- Closes an air cylinder and stops its piston, which fixes the gripper's closed angle. Dimensions in mm, rearward from the plane where the piston must stop.
- Body: 12.8 bore to 3.1, then a ramp; 14 bore from 4.1; rear face at 6.9.
- Retaining clip: 14 x 1, front face at 5.0.
- Seal: O-ring 11 x 1.
- Air enters from the side through a 0.8 hole centred at 0.6. It must reach the piston even when the piston rests on this part.
- The piston's nut, 6.4 across corners, and the rod's end come through the stop plane, as far as 3.0.
- Load: 135 N of air at proof pressure; 65 N from the piston.
- Ordinary pliers must be able to draw it out. Nothing may pass the rear face.
- Moist air; low mass matters.
- 3,000 a year.

The part is round apart from one notch, so it is turned from 6061-T6 bar, notched on a mill and anodised.

A nose 9.5 mm in diameter and 1 mm long meets the piston and leaves a ring of space where the air enters. A 2 mm notch across it lets air reach the middle of the piston at rest.

The pocket is 7 mm wide and 3.5 mm deep. It clears the nut's corners by 0.3 mm and the rod's end by 0.5 mm, and leaves a 1.5 mm floor.

The O-ring groove, 11.2 mm in diameter, squeezes the ring by about a fifth. It ends at 3.1 mm, so the ring stays ahead of the body's ramp. A 13.9 mm flange rests on the clip. The distance from nose to flange back is 5.0 mm, and this length helps set the closed angle.

A 3 mm stub gives pliers a hold and ends 0.2 mm inside the body.

The part in build123d (millimetres):

```python
"""Rear cap."""

from build123d import *

EDGE_BREAK = 0.2
BORE_D = 12
BORE_PLAY = 0.06
CAP_BORE_D = 12.8
NOSE_D, NOSE_L, NOTCH_W = 9.5, 1, 2
CAP_L, FLANGE_D, FLANGE_T, POCKET_D, POCKET_DEPTH = 5, 13.9, 0.8, 7, 3.5
CAP_GROOVE_D = 11.2
CAP_GROOVE_W = 1.3
CAP_GROOVE_AT = 1.8
STUB_D, STUB_L = 3, 1.7  # pliers draw the cap out by it
CAP_LAND_D = CAP_BORE_D - BORE_PLAY
ON_BASE = (Align.CENTER, Align.CENTER, Align.MIN)


def rims(builder, d, *places, axis=Axis.Z):
    """The round edges of diameter d at these places along the axis."""
    return [edge for edge in builder.edges().filter_by(GeomType.CIRCLE)
            if abs(2 * edge.radius - d) < 1e-4 and any((edge.arc_center - axis.direction * at).length < 1e-4 for at in places)]


with BuildPart() as cap:
    with BuildSketch(Plane.XZ):
        for d, start in ((NOSE_D, 0), (CAP_LAND_D, NOSE_L), (FLANGE_D, CAP_L - FLANGE_T)):
            with Locations((0, start)):
                Rectangle(d / 2, CAP_L - start, align=Align.MIN)
        Rectangle(STUB_D / 2, CAP_L + STUB_L, align=Align.MIN)
        # O-ring groove, and a pocket for the locknut
        with Locations((CAP_GROOVE_D / 2, CAP_GROOVE_AT)):
            Rectangle(BORE_D, CAP_GROOVE_W, align=Align.MIN, mode=Mode.SUBTRACT)
        Rectangle(POCKET_D / 2, POCKET_DEPTH, align=Align.MIN, mode=Mode.SUBTRACT)
    revolve(axis=Axis.Z)
    chamfer(rims(cap, CAP_LAND_D, NOSE_L) + rims(cap, STUB_D, CAP_L + STUB_L), EDGE_BREAK)
    # The nose stops the piston; its notch lets the air under it
    Box(BORE_D, NOTCH_W, NOSE_L, align=ON_BASE, mode=Mode.SUBTRACT)

result = cap.part
```
